Lower housing of an outdoor worm drive, 25 a year. Datum: output axis, underside z = 0.

- Plate below: M8 at (0, ±36), (112, ±36).
- Output bearing 25 x 47 x 12, underside z 8; its twin is in the cover, 50 higher. Tilting moment 160 Nm, wind included.
- Cover: seats at z 55, x -74 to 191, 186 wide, R30; skirt 2.5 thick, 3 deep; M5 threads at (-58, ±77), (0, ±83), (175, ±77).
- At z 16: worm block, M4 at (±39, 36.6/73.6), 6 mm locators with M4 threads under them at (-21.7/22.3, 73.1); motor bracket, M4 at (59, 37.6/72.6); terminals, M3 at (131/169, -22).
- Reed switch, z 33: M3 at (174, 25/37).
- Limit switches, z 44: M2 at (30.5, -49.9), (22.8, -55.5), (-38.0, -44.4), (-45.7, -38.8).
- Socket: screws into the floor from below, M16x1.5 at (152, -60).
- Worm wheel: 94 mm across, underside z 29; its hub 54 mm, underside z 23.
- Wheel's 6 mm pin, radius 38, tip z 23: stop it at -51.5° and -128.5°, 1.2 kN.

Many seats at different heights in one closed box suit a sand casting; at 25 a year a pattern and a core box are the only tooling that makes sense. A356 casts well and resists weather once painted.

Walls grow from 5 mm at the floor to 8 mm at the rim; the floor is 6 mm. Outside and pads have 1.5 degrees of draft. The inside narrows by 1.6 mm a side toward the rim, where a pattern couldn't leave the sand, so a core forms it. The units inside stand on bosses and ribs, cast with stock and milled to height. The bearing sits in a 62 mm boss; 160 Nm over 50 mm loads it with 3.2 kN.

The rim is 8 mm wide. Its outside is cut back 2.54 mm for 3.3 mm down, so the cover's skirt centres on it with 0.04 mm a side. Rim, spigot and bearing seat are cut in one set-up, which keeps both bearings in line. A groove 1.5 mm deep takes a 2 mm O-ring cord, so the cover still stands on metal.

The foot boss at (0, -36) grows into a lug 46 mm long and 26 mm high. It overlaps the wheel's pin by 3 mm and stops it both ways. A 3 mm hole drains the floor.

The model, in build123d:

```python
"""Azimuth case."""

from functools import cache
from math import asin, cos, degrees, hypot, pi, radians, tan
from build123d import *

AZIMUTH_RANGE = (-225, 45)
CASE_X = (-74, 191)
CASE_W = 186
CASE_R = 30
CASE_H = 55
CAST_WALL = 5
CASE_FLOOR = 6
DRAFT = 1.5
STOCK = 2
RIM_W, SKIRT_T, SKIRT_H, SKIRT_PLAY, SEAM_GAP = 8, 2.5, 3, 0.04, 0.3    # the cover's skirt goes over the case's spigot
RIM_GROOVE = (2.7, 1.5)
RIM_GROOVE_IN = 5
CASE_SCREWS = [(x, s * y) for x, y in ((-58, 77), (0, 83), (175, 77)) for s in (-1, 1)]
PAD_THREAD = {4: 10.5, 3: 8, 2: 7}
DRAIN_D = 3
FOOT_SCREWS = [(x, y) for x in (0, 112) for y in (-36, 36)]
SOCKET_AT = (152, -60)
DRAIN_AT = (75, -74)
MAIN_BEARING = (25, 47, 12)
MAIN_SEAT_Z = 8
MAIN_BOSS_D = 62
WORM_MODULE = 1.5
WHEEL_TEETH = 60
WORM_PITCH_D = 20
LEAD_ANGLE = degrees(asin(WORM_MODULE / WORM_PITCH_D))
WORM_LEAD = pi * WORM_MODULE / cos(radians(LEAD_ANGLE))
WORM_Y = (WORM_LEAD * WHEEL_TEETH / pi + WORM_PITCH_D) / 2
PAD_Z = 16
BLOCK_PITCH = 37
BLOCK_SCREW_X = 39
ECCENTRIC_AT = (22, 18)
ECCENTRIC_THROW = 0.3
ECCENTRIC_TIP = (6, 2.3)
ECCENTRIC_SEAT = 2.5
ECCENTRIC_DRILLED = 3
WHEEL_HUB_ROOM = 58
STOP_LUG_L = 46
STOP_LUG_H = 26
CAM_LOBE = 45
BRACKET_SCREW_X = 59
BRACKET_PITCH = 35
SWITCH_Z = 44
SWITCH_PITCH = 9.5
LEVER_TIP = (8, 19)
SWITCH_PUSH = 5.7
AZIMUTH_TRIP = 9
LEVER_SWING = 1.4                   # when the switch opens, its roller has moved this far along it
ROLLER_X = LEVER_TIP[0] + LEVER_SWING
REED_AT, REED_Z, REED_PITCH, STRIP_AT, STRIP_PITCH = (174, 31), 33, 12, (150, -22), 38
PITCH = {2: 0.4, 3: 0.5, 4: 0.7, 5: 0.8, 6: 1, 8: 1.25, 10: 1.5, 12: 1.75}
TAP_DRILL = {2: 1.6, 3: 2.5, 4: 3.3, 5: 4.2, 6: 5, 8: 6.8, 10: 8.5}
CLEAR = {2: 2.4, 3: 3.4, 4: 4.5, 5: 5.5, 6: 6.6, 8: 9, 10: 11, 12: 13.5}
LIGHT = 0.01
REAMER_STOCK = 0.2
LEAD_IN, SEAT_LEAD_IN, TIGHT_LEAD_IN = 0.5, 1, 0.3      # chamfers at the mouths of holes: unless told, of the bearing's seat, and of the locators' seats
UP, DOWN = (0, 0, 1), (0, 0, -1)
BASE = (Align.CENTER, Align.CENTER, Align.MIN)


def at(x, y, z, up=UP, along=None):
    """A place whose own z points along up."""
    along = along or ((1, 0, 0) if abs(up[0]) < 0.9 else (0, 1, 0))
    return Plane((x, y, z), along, up).location


AZIMUTH_SWITCHES = [Rot(0, 0, 180 + a + s * AZIMUTH_TRIP) * Pos(CAM_LOBE - SWITCH_PUSH + LEVER_TIP[1], -ROLLER_X, SWITCH_Z) * Rot(0, 0, 90) for a, s in zip(AZIMUTH_RANGE, (-1, 1))]
BLOCK_SCREWS = [(s * BLOCK_SCREW_X, WORM_Y + k * BLOCK_PITCH / 2) for s in (-1, 1) for k in (-1, 1)]
ECCENTRICS = [(s * ECCENTRIC_AT[0], WORM_Y + ECCENTRIC_AT[1]) for s in (-1, 1)]
ECCENTRIC_SCREWS = [(x + ECCENTRIC_THROW, y) for x, y in ECCENTRICS]
BRACKET_SCREWS = [(BRACKET_SCREW_X, WORM_Y + k * BRACKET_PITCH / 2) for k in (-1, 1)]


def holes(d, depth, points, way=DOWN):
    """Holes in the part being built, from each point along way."""
    with Locations(*[at(*p, way) for p in points]):
        Cylinder(d / 2, depth, align=BASE, mode=Mode.SUBTRACT)


def tapped(d, depth, points, way=DOWN):
    """Blind threads, drilled three pitches deeper."""
    holes(d, depth, points, way)
    holes(TAP_DRILL[d], depth + 3 * PITCH[d], points, way)


def lead_in(d, points, way=DOWN, size=LEAD_IN):
    """Chamfers the mouths of holes."""
    with Locations(*[at(*p, way) for p in points]):
        Cone(d / 2 + size, d / 2, size, align=BASE, mode=Mode.SUBTRACT)


def on(z, points):
    return [(x, y, z) for x, y in points]


def rounded(z, x_span, y_span, r, inset=0):
    """A rounded rectangle at height z, drawn in by inset."""
    with BuildSketch(Plane.XY.offset(z)) as outline:
        with Locations((sum(x_span) / 2, sum(y_span) / 2)):
            RectangleRounded(x_span[1] - x_span[0] - 2 * inset, y_span[1] - y_span[0] - 2 * inset, r - inset)
    return outline.sketch


def span(width):
    return -width / 2, width / 2


def bosses(d, z0, z1, points):
    """Cast bosses, d across at their root z0, with draft."""
    with Locations(*[at(x, y, z0, UP if z1 > z0 else DOWN) for x, y in points]):
        Cone(d / 2, d / 2 - abs(z1 - z0) * tan(radians(DRAFT)), abs(z1 - z0), align=BASE)


def rib(place, length, width):
    with BuildSketch(Plane(place)) as root:
        SlotOverall(length, width)
    return root.sketch


def case_outline(z, from_rim, inset=0):
    return rounded(z, CASE_X, span(CASE_W), CASE_R, inset + from_rim * tan(radians(DRAFT)))


def rim_band(z, outer, inner):
    """A band round the case, between two distances from its edge."""
    with BuildSketch(Plane.XY.offset(z)) as band:
        add(case_outline(0, 0, outer))
        add(case_outline(0, 0, inner), mode=Mode.SUBTRACT)
    return band.sketch


SWITCH_SCREWS = [tuple((s * Pos(k * SWITCH_PITCH / 2, 0, 0)).position)[:2] for s in AZIMUTH_SWITCHES for k in (-1, 1)]
REED_SCREWS = [(REED_AT[0], REED_AT[1] + k * REED_PITCH / 2) for k in (-1, 1)]
STRIP_SCREWS = [(STRIP_AT[0] + k * STRIP_PITCH / 2, STRIP_AT[1]) for k in (-1, 1)]
MAIN_SEAT_MOUTH = (0, 0, MAIN_SEAT_Z + MAIN_BEARING[2])


def boss_roots(edges):
    """The upright edges where the screw bosses meet the wall."""
    upright = edges.filter_by(lambda e: e.geom_type != GeomType.LINE and e.length > 14 and abs(e.tangent_at(0.5).Z) > 0.9)
    return upright.filter_by(lambda e: any(hypot(e.center().X - x, e.center().Y - y) < 7 for x, y in CASE_SCREWS))


@cache
def case_casting(stock):
    """The sand casting, with stock on the pads; rim and underside always carry theirs."""
    root = CASE_FLOOR - 1
    with BuildPart() as casting:
        loft([case_outline(-STOCK, CASE_H + STOCK), case_outline(CASE_H + STOCK, -STOCK)])
        skin = fillet(casting.edges().group_by(Axis.Z)[0], 6)
        loft([case_outline(CASE_FLOOR, CASE_H - CASE_FLOOR, CAST_WALL), case_outline(CASE_H + STOCK, -STOCK, RIM_W)], mode=Mode.SUBTRACT)
        with Locations(*on(root, CASE_SCREWS)):
            Cone(6.5, 5.5, CASE_H + STOCK - root, align=BASE)
        fillet(boss_roots(casting.edges()), 4)
        fillet(casting.edges().filter_by_position(Axis.Z, CASE_FLOOR - 0.1, CASE_FLOOR + 0.1), 3)
        bosses(MAIN_BOSS_D, root, MAIN_SEAT_Z + MAIN_BEARING[2] + 1, [(0, 0)])
        bosses(17, root, 17, FOOT_SCREWS)
        extrude(rib(Pos(*FOOT_SCREWS[0], root), STOP_LUG_L, 18), STOP_LUG_H - root, taper=DRAFT)
        bosses(12, root, PAD_Z + stock, BLOCK_SCREWS + ECCENTRIC_SCREWS + STRIP_SCREWS + BRACKET_SCREWS)
        for place in AZIMUTH_SWITCHES:
            extrude(rib(place * Pos(0, 0, root - SWITCH_Z), 20, 9), SWITCH_Z + stock - root, taper=DRAFT)
        extrude(rib(Pos(*REED_AT, root) * Rot(0, 0, 90), 22, 9), REED_Z + stock - root, taper=DRAFT)
        fillet(casting.faces().filter_by_position(Axis.Z, CASE_FLOOR - 0.1, CASE_FLOOR + 0.1).sort_by(SortBy.AREA)[-1].inner_wires().edges(), 2)
        add(skin, mode=Mode.INTERSECT)
        with Locations((0, 0, CASE_FLOOR)):
            Cone(20, 20.6, 20, align=BASE, mode=Mode.SUBTRACT)
        fillet(casting.edges().sort_by_distance((0, 20, CASE_FLOOR))[0], 2)
    return casting.part


@cache
def make_azimuth_case():
    """Its rim is the cover's seat and spigot, cut with the main seat; the O-ring lies in a groove, so that the cover stands on metal."""
    groove_w, groove_depth = RIM_GROOVE
    with BuildPart() as case:
        add(case_casting(0))
        split(bisect_by=Plane.XY)
        split(bisect_by=Plane.XY.offset(CASE_H), keep=Keep.BOTTOM)
        extrude(rim_band(CASE_H, -STOCK, SKIRT_T + SKIRT_PLAY), -SKIRT_H - SEAM_GAP, mode=Mode.SUBTRACT)
        extrude(rim_band(CASE_H, RIM_GROOVE_IN - groove_w / 2, RIM_GROOVE_IN + groove_w / 2), -groove_depth, mode=Mode.SUBTRACT)
        holes(WHEEL_HUB_ROOM, STOP_LUG_H, [MAIN_SEAT_MOUTH], UP)
        holes(MAIN_BEARING[1] + LIGHT, MAIN_BEARING[2], [MAIN_SEAT_MOUTH])
        lead_in(MAIN_BEARING[1] + LIGHT, [MAIN_SEAT_MOUTH], size=SEAT_LEAD_IN)
        holes(CLEAR[5], CASE_H, on(CASE_H, CASE_SCREWS))
        holes(ECCENTRIC_TIP[0], ECCENTRIC_SEAT, on(PAD_Z, ECCENTRIC_SCREWS))
        holes(ECCENTRIC_TIP[0] - REAMER_STOCK, ECCENTRIC_DRILLED, on(PAD_Z, ECCENTRIC_SCREWS))
        lead_in(ECCENTRIC_TIP[0], on(PAD_Z, ECCENTRIC_SCREWS), size=TIGHT_LEAD_IN)
        holes(8, STOP_LUG_H, on(0, FOOT_SCREWS), UP)
        holes(16, CASE_FLOOR, on(0, [SOCKET_AT]), UP)
        holes(DRAIN_D, CASE_FLOOR, on(0, [DRAIN_AT]), UP)
        tapped(4, PAD_THREAD[4], on(PAD_Z, BLOCK_SCREWS + BRACKET_SCREWS + ECCENTRIC_SCREWS))
        tapped(3, PAD_THREAD[3], on(PAD_Z, STRIP_SCREWS) + on(REED_Z, REED_SCREWS))
        tapped(2, PAD_THREAD[2], on(SWITCH_Z, SWITCH_SCREWS))
    return case.part


result = make_azimuth_case()
```
